- First reduction on both motors of a small toy; one design for both places, so 400,000 a year.
- Motor: knurled 2 mm shaft, standing 9 mm out of the can's face; a boss round it is 1.6 mm high.
- Wheels to drive: acetal, straight teeth of module 0.5 and 20°, set square to the shaft and centred 10 mm from the can's face. One has 36 teeth, 11.5 mm from the shaft's axis; the other has 20 teeth, 7.45 mm away.
- Each turn moves a wheel by one tooth.
- With the motor off, the 36-tooth wheel should not be able to turn it back.
- Speed 8000 rpm, greased. Worst load: 5.4 N along the shaft, when the 20-tooth wheel is stalled.

One tooth a turn means a single thread with a lead of π × 0.5 = 1.57 mm. On a 4.8 mm pitch diameter it rises at 6°, which holds the wheel as long as friction stays above about 0.1. A thinner worm would rise more steeply and hold less well. It would also thin the wall round the shaft, which is 0.8 mm under the thread.

I mould it in PA6, which runs well against acetal. The mould splits along the axis, so the thread needs no unscrewing, and a slide forms the bore.

The worm is 11 mm long and starts 2 mm from the can, 0.4 mm clear of the boss. That leaves 3 mm of thread beyond the contact point. The bore is 1.97 mm for a press fit and 7.6 mm deep, and the shaft fills 7 mm of it. The first stretch next to the motor stays unthreaded.

CAD program (build123d, mm):

```python
"""Worm. Its motor end, where the bore opens, lies on z = 0, 2 mm from the can's face; the shaft points to +z."""

import math
from build123d import *

SHAFT_SEAT_D = 1.97


def spot(axis, level, u, v):
    return Vector(*{"x": (level, u, v), "y": (u, level, v), "z": (u, v, level)}[axis])


def wire(axis, level, outline):
    """A closed outline; a corner's third number is its radius."""
    corners, runs = [spot(axis, level, *p[:2]) for p in outline], []
    for k, p in enumerate(corners):
        r = outline[k][2] if outline[k][2:] else 0
        a, b = (corners[k - 1] - p).normalized(), (corners[(k + 1) % len(corners)] - p).normalized()
        half = math.radians(a.get_angle(b)) / 2
        runs.append((p + a * (r / math.tan(half)), p + (a + b).normalized() * (r / math.sin(half) - r), p + b * (r / math.tan(half))) if r else (p,))
    edges = []
    for run, after in zip(runs, runs[1:] + runs[:1]):
        edges += [Edge.make_three_point_arc(*run)] if run[1:] else []
        edges += [Edge.make_line(run[-1], after[0])] if (run[-1] - after[0]).length > 1e-6 else []
    return Wire(edges)


def peg(axis, centre, d, start, end, draft=0):
    """A round boss, pin or hole."""
    plane, length = Plane(spot(axis, start, *centre), z_dir=spot(axis, end - start, 0, 0)), abs(end - start)
    if draft:
        return Solid.make_cone(d / 2, d / 2 - length * math.tan(math.radians(draft)), length, plane)
    return Solid.make_cylinder(d / 2, length, plane)


def cut(shapes):
    add(shapes, mode=Mode.SUBTRACT)


WORM_MODULE = 0.5
WORM_R = 2.4
WORM_L = 11
WORM_LEAD = math.pi * WORM_MODULE
WORM_CONTACT = 8

root, tip = WORM_R - 1.2 * WORM_MODULE, WORM_R + WORM_MODULE
width = lambda r: WORM_LEAD / 4 + (r - WORM_R) * math.tan(math.radians(20))
with BuildPart() as worm:
    add(peg("z", (0, 0), 2 * tip, 0, WORM_L))
    section = Face(wire("y", 0, [(root, -width(root)), (tip + 0.1, -width(tip + 0.1)), (tip + 0.1, width(tip + 0.1)), (root, width(root))]))
    groove = Solid.sweep(section, Wire(Edge.make_helix(WORM_LEAD, WORM_LEAD, WORM_R)), is_frenet=True)
    for turn in range(-4, 3):
        cut(Pos(0, 0, WORM_CONTACT + turn * WORM_LEAD) * groove)
    cut(peg("z", (0, 0), SHAFT_SEAT_D, 0, 7.6))

result = worm.part
```
